The control box of a grill hangs on a post by four M8 x 16 bolts. They pass 8 mm of sheet from outside and need threads within. The same part carries the electrical gear and spreads its heat.

- Datum: the box's middle line (x) and its underside (height), in mm. Inside, the box is 172 wide, from height 2 to 846.
- M8: x 52; heights 328, 380, 670, 722.
- M4, stepper drivers: x -36 and 72; heights 615, 700, 785.
- M4, knife driver: x -58; 576, 684.
- M4, supply: x 0; 312, 538.
- M4, resistors: x 61; 406, 444, 491, 529.
- M4, two rails: x ±60; 125, 240.
- M4, earth: x 66; 80.
- M3, board spacers: x ±65; 380, 470.
- Load: the box with its gear, about 15 kg.
- 150 a year.

One thick plate can be nut, chassis and heat spreader at once. Aluminium 6061-T6 conducts heat far better than the stainless sheet of such a box, and at 10 mm it takes every thread directly, without loose nuts behind it.

The bolts lose 8 mm in the sheet, so 8 mm of thread remains in the plate, one bolt diameter. For 15 kg on four bolts that is ample.

The plate is 162 mm wide, which leaves 5 mm on each side of the box, and 766 mm high, from height 70 to 836. That takes in every fixing from the earth screw to the top driver. A laser cuts the flat outline with its rounded corners. The 27 holes are drilled and then tapped: their cores, 2.5 mm for M3, 3.3 mm for M4 and 6.8 mm for M8, are narrower than the plate is thick, and too narrow for a clean laser cut. The gear can be fitted and wired on the bench before the plate goes into the box.

The model, in CadQuery:

```python
"""Mounting plate, in the grill's coordinates: the box's middle line lies at x = -383 and its underside at z = 60. y runs from the bolted wall into the box."""

import cadquery as cq


def pair(half, middle=0):
    return (middle - half, middle + half)


def grid(xs, zs):
    """Places on the plate, as (x, z)."""
    return [(x, z) for x in xs for z in zs]


POST_Y = 629
POST = 50
POST_FRONT = POST_Y - POST / 2
BOX_X = -383
BOX_HALF = 88
BOX_TOP = 908
LUG_ZS = (414, 756)
LUG_BOLTS = [(-331, z) for middle in LUG_ZS for z in pair(26, middle)]
GEAR_Y = POST_FRONT + 12  # face of the mounting plate
BOARD_W, BOARD_H, SUPPLY_Z = 140, 100, 485  # the board stands off over the drive supply
BOARD_HOLES = grid(pair(BOARD_W / 2 - 5, BOX_X), pair(BOARD_H / 2 - 5, SUPPLY_Z))
DRIVER_HOLES = grid(pair(54, BOX_X + 18), (845, 760, 675)) + grid([BOX_X - 58], pair(54, 690))
RESISTOR_HOLES = [(BOX_X + 61, z) for middle in (485, 570) for z in pair(19, middle)]
SUPPLY_HOLES = grid([BOX_X], pair(113, SUPPLY_Z))
DIN_HOLES = grid(pair(60, BOX_X), (300, 185))  # EN 60715, 35 mm
EARTH_SCREW = (BOX_X + 66, 140)

PLATE_BACK = POST_FRONT + 2
PLATE_BOTTOM, PLATE_TOP = 130, BOX_TOP - 12

result = (
    cq.Workplane("XZ", origin=(0, PLATE_BACK, 0))
    .moveTo(BOX_X, (PLATE_BOTTOM + PLATE_TOP) / 2)
    .rect(2 * (BOX_HALF - 7), PLATE_TOP - PLATE_BOTTOM)
    .extrude(PLATE_BACK - GEAR_Y)
    .edges("|Y")
    .fillet(4)
    .pushPoints(LUG_BOLTS)
    .hole(8)
    .pushPoints(DRIVER_HOLES + SUPPLY_HOLES + RESISTOR_HOLES + DIN_HOLES + [EARTH_SCREW])
    .hole(4)
    .pushPoints(BOARD_HOLES)
    .hole(3)
)
```
